A rolling toy dinosaur pretends to walk, and its right foot must rock as the axle turns while hiding the wheel. All widths count from the robot's middle plane, x backward, heights from a line 1 mm above the floor: the foot pivots at x = 0, height 19.3, on a fixed post of 5.6 mm out to 14.6 and 4 mm out to 16, with a screw and 5.2 mm washer on its end, and passes an 8.6 mm hole in the torso. The axle at x = 5, height 6 carries a 14 mm tyre from 10.8 to 14 and an eccentric of 5.4 mm with 0.8 mm throw from 14.6 to 16.6; a second foot works across the middle plane, the foot must never touch the floor, children press on it with 5 N, and 200,000 are made yearly.

The eccentric runs between two cheeks whose slot points at the pivot, so its throw turns only into rocking: 0.8 mm at 14.2 mm gives 3.2° each way. The slot is 5.64 mm wide, enough to run free without a visible rattle.

I mould the foot in ABS as a shell open inward and below. One core then forms the wheel's room, hub and slot, and the tyre reaches the floor. The sole is at 0.7, so it stands 1.7 mm off the floor and stays clear at the end of the stroke.

An 8.2 mm hub reaches in to 10.2 and passes the torso's hole. It bears on 5.6 mm of the stepped post, which keeps the foot from wobbling sideways. Outside, a 6.2 mm well takes the screw. Its floor is at 15.8, 0.2 mm short of the post's end, so the tightened washer can't clamp the foot.

The part in FreeCAD (millimetres):

```python
"""Foot right."""

import math
import FreeCAD as App
import Part
from FreeCAD import Vector

WALL = 1.3  # head, torso, feet and remote
DRAFT = 1
LEAD_IN = 0.3
PIVOT_Z, FOOT_IN = 19.3, 0.9
FOOT = [(-19, 18), (-6.4, 18.8, 5), (-3.3, 25.3, 5), (3.2, 25.3, 5), (9.8, 14.8, 30), (19.3, 8.3, 3), (19.6, 3.3, 0.9), (6, 0.7, 50), (-9, 0.7, 30),
        (-20.4, 2.4, 0.9), (-20.4, 5, 0.9), (-13, 7.1, 15), (0.9, 7.7, 0.4), (0.9, 13.3, 0.4), (-19, 12.4)]
FOOT_SIDE = [(-3, 18.9, 60), (22, 17.3), (22, 0)]  # plans are x and out
COLLAR_PLAN = [(-17.6, 0), (-16, 16.3, 5), *FOOT_SIDE]
LEDGE_PLAN = [(-22, 0), (-22, 12.2), (-13, 16.9, 6), *FOOT_SIDE]
BAND_PLAN = [(-16.3, 0), (-15, 14.8, 3.5), (-3, 17.2, 60), (4, 17.2), (4, 0)]
TOE, TOE_OUT = [(-14, 11), (-16.6, 11, 0.9), (-20.4, 8.9, 10), (-23.6, 5.9, 2), (-23.2, 2.9, 0.9), (-14, 1.8)], 12.7
LEDGE_BEVEL = [(-22, 11.2, 4.5), (-13, 15.4, 7.1), (-3, 17.3, 7.55), (0.9, 17.3, 7.7)]  # x, out and z of its upper edge
FOOT_BOSS_D, FOOT_BOSS_OUT, FOOT_WELL_D, FOOT_WELL_OUT = 8.6, 19.3, 6.2, 15.8
FOOT_HUB_D, FOOT_HUB_IN, FOOT_PLAY = 8.2, 10.2, 0.15  # a long hub reaches into the torso and runs on the gear case's post
FOOT_CUT = [(-14.2, 0), (-13.6, 9, 10), (-6, 15.2, 10), (8, 15.2, 12), (14.6, 12.6, 4), (15.6, 0)]  # room for the torso
FOOT_ROOM = [(-17, -0.5), (-17, 16.8), (-6, 17.4, 1), (-4, 15, 1), (7.8, 15.1, 1), (18.1, 7.6, 2), (18.4, -0.5)]
FOOT_ROOM_PLAN = [(-15, 0), (-13.9, 13.7, 2.5), (-3, 15.9, 40), (2.6, 15.9), (2.7, 17.2), (19, 16.2), (19, 0)]
TOE_ROOM = [(-12, -0.5), (-12, 9.6), (-16.4, 9.6, 1), (-22.2, 5.4, 2), (-21.6, -0.5)]
AXLE = (5, 6)
AXLE_L = 33.2
CASE_OUT = 8.5
POST_D = 5.6
POST_OUT = 14.6
JOURNAL_D = 4
JOURNAL_OUT = 16
ECCENTRIC_D = 5.4
ECCENTRIC_IN = 14.6
ECCENTRIC_W = AXLE_L / 2 - ECCENTRIC_IN
SLOT_LEAN = math.degrees(math.atan2(AXLE[0], PIVOT_Z - AXLE[1]))  # the slot in each foot points at its pivot


def side(out=0, at=(0, 0), lean=0):
    """The plane that far out on the left, with x and z as its axes and its origin at at; lean turns it about its normal."""
    turn = App.Rotation(Vector(1, 0, 0), 90) * App.Rotation(Vector(0, 0, 1), lean)
    return App.Placement(Vector(at[0], -out, at[1]), turn)


def outline(corners, inset=0):
    """A closed wire through the corners, each with its radius, drawn in by inset."""
    if sum(a[0] * b[1] - a[1] * b[0] for a, b in zip(corners, corners[1:] + corners[:1])) < 0:
        corners = corners[::-1]
    spots, runs = [Vector(c[0], c[1], 0) for c in corners], []
    for k, corner in enumerate(corners):
        come = (spots[k] - spots[k - 1]).normalize()
        go = (spots[(k + 1) % len(spots)] - spots[k]).normalize()
        turn = math.atan2(come.cross(go).z, come.dot(go))
        along = (come + go).normalize()
        inward = Vector(-along.y, along.x, 0)
        spot = spots[k] + inward * (inset / math.cos(turn / 2))
        radius = max(corner[2] - math.copysign(1, turn) * inset, 0.4) if len(corner) > 2 else 0
        reach, sag = radius * abs(math.tan(turn / 2)), math.copysign(radius, turn) * (1 / math.cos(turn / 2) - 1)
        runs.append([spot - come * reach, spot + inward * sag, spot + go * reach] if radius else [spot])
    edges = []
    for run, after in zip(runs, runs[1:] + runs[:1]):
        if len(run) == 3:
            edges.append(Part.Arc(*run).toShape())
        edges.append(Part.LineSegment(run[-1], after[0]).toShape())
    return Part.Wire(edges)


def oblong(u0, u1, v0, v1, *radius):
    return [(u0, v0, *radius), (u1, v0, *radius), (u1, v1, *radius), (u0, v1, *radius)]


def pad(plane, corners, depth, draft=DRAFT, edge=0):
    """An extrusion that narrows by its draft away from the plane; edge rounds its far end."""
    if draft:
        far = outline(corners, depth * math.tan(math.radians(draft))).translated(Vector(0, 0, depth))
        prism = Part.makeLoft([outline(corners), far], True, True)
    else:
        prism = Part.Face(outline(corners)).extrude(Vector(0, 0, depth))
    if edge:
        prism = prism.makeFillet(edge, [e for e in prism.Edges if e.CenterOfMass.z > depth - 1e-3])
    return prism.transformed(plane.toMatrix())


def turned(plane, corners):
    """A round body about the plane's normal, from an outline of radii and heights."""
    profile = Part.Face(outline(corners)).rotated(Vector(0, 0, 0), Vector(1, 0, 0), 90)
    return profile.revolve(Vector(0, 0, 0), Vector(0, 0, 1), 360).transformed(plane.toMatrix())


def peg(plane, d, length, draft=DRAFT):
    """A boss, pin or hole of diameter d on the plane; it narrows by its draft."""
    tip = d / 2 - length * math.tan(math.radians(draft))
    return turned(plane, [(0, 0), (d / 2, 0), (tip, length), (0, length)])


def mouth(plane, d, lead=LEAD_IN):
    """The lead-in of a hole of diameter d; it goes in along the plane's normal."""
    return turned(plane, [(0, 0), (d / 2 + lead, 0), (d / 2, lead), (0, lead)])


def plan(corners):
    """An upright prism on the left side, from corners x and out."""
    level = App.Placement(Vector(0, 0, -1), App.Rotation())
    return pad(level, [(x, -out, *radius) for x, out, *radius in corners], 70, 0)


def block(x0, x1, y0, y1, z0, z1):
    return Part.makeBox(x1 - x0, y1 - y0, z1 - z0, Vector(x0, y0, z0))


def ledge_bevel():
    """What the sloping facet takes off the ledge under the band."""
    sections = []
    for x, out, z in LEDGE_BEVEL:
        a, b, c = Vector(x, -out + 0.4, z + 0.25), Vector(x, -out - 3, z - 1.9), Vector(x, -out - 3, z + 0.25)
        sections.append(Part.makePolygon([a, b, c, a]))
    return Part.makeLoft(sections, True, True)


def foot_outside():
    """Collar and sole with a sunken band between them, the toe, and the boss round the pivot screw."""
    collar = plan(COLLAR_PLAN).common(block(-30, 30, -30, 0, 10, 30))
    ledge = plan(LEDGE_PLAN).common(block(-30, 30, -30, 0, -1, 10))
    foot = pad(side(FOOT_IN), FOOT, 20).common(collar.fuse(ledge).removeSplitter()).removeSplitter()
    outer = []
    for face in foot.Faces:
        if isinstance(face.Surface, Part.Plane):
            normal = face.normalAt(0, 0)
            if abs(normal.z) < 1e-4 and normal.y < -0.04:
                outer.append(face)
        elif isinstance(face.Surface, Part.Cylinder) and abs(face.Surface.Axis.z) > 0.99:
            outer.append(face)
    rim = [edge for face in outer for edge in face.Edges]
    foot = foot.makeFillet(0.35, [edge for edge in rim if sum(edge.isSame(other) for other in rim) == 1
                                  and edge.CenterOfMass.y < -FOOT_IN - 0.1])
    foot = foot.cut(ledge_bevel())
    band = pad(side(FOOT_IN), oblong(-18, 3, 4, 15), 20).common(plan(BAND_PLAN))
    foot = foot.fuse(band).removeSplitter()
    foot = foot.fuse(pad(side(FOOT_IN), TOE, TOE_OUT - FOOT_IN, edge=0.6)).removeSplitter()
    boss = turned(side(0, (0, PIVOT_Z)), [(0, 16), (FOOT_BOSS_D / 2 + 0.1, 16), (FOOT_BOSS_D / 2, FOOT_BOSS_OUT, 0.6), (0, FOOT_BOSS_OUT)])
    foot = foot.fuse(boss).removeSplitter()
    return foot.cut(foot_well())


def foot_well():
    radius = FOOT_WELL_D / 2
    return turned(side(0, (0, PIVOT_Z)), [(0, FOOT_WELL_OUT), (radius - 0.2, FOOT_WELL_OUT), (radius, FOOT_BOSS_OUT - 0.3),
                                          (radius + 0.5, FOOT_BOSS_OUT + 0.2), (0, FOOT_BOSS_OUT + 0.2)])


def foot_room():
    """The foot's hollow and its cut-out for the torso, round the hub and the two cheeks of the eccentric's slot."""
    half, hub = ECCENTRIC_D / 2 + 0.12, side(FOOT_HUB_IN, (0, PIVOT_Z))
    room = pad(side(), FOOT_ROOM, 19).common(plan(FOOT_ROOM_PLAN))
    room = room.fuse(pad(side(), TOE_ROOM, TOE_OUT - WALL)).removeSplitter()
    room = room.fuse(plan(FOOT_CUT).common(pad(side(), oblong(-20, 20, 9, 30), 19))).removeSplitter()
    room = room.cut(turned(hub, [(0, 0), (FOOT_HUB_D / 2 - 0.1 - LEAD_IN, 0), (FOOT_HUB_D / 2 - 0.1, LEAD_IN), (FOOT_HUB_D / 2, 7), (0, 7)]))
    room = room.cut(pad(side(ECCENTRIC_IN, AXLE, SLOT_LEAN), oblong(-half - 1.1, half + 1.1, -2.2, 1.8), 4, 0))
    for hole in (
        pad(side(ECCENTRIC_IN - 1, AXLE, SLOT_LEAN), oblong(-half, half, -half - 1.1, half + 1.1, half - 0.1), ECCENTRIC_W + 1.4, 0),
        peg(side(CASE_OUT, (0, PIVOT_Z)), POST_D + FOOT_PLAY, POST_OUT + 0.1 - CASE_OUT, 0.55),
        mouth(hub, POST_D + FOOT_PLAY - 0.05),
        peg(side(POST_OUT, (0, PIVOT_Z)), JOURNAL_D + FOOT_PLAY, JOURNAL_OUT - POST_OUT, 0),
    ):
        room = room.fuse(hole).removeSplitter()
    return room


def make_foot_left():
    return foot_outside().cut(foot_room()).removeSplitter()


part = make_foot_left()

result = part.mirror(Vector(0, 0, 0), Vector(0, 1, 0))
Part.show(result)
```
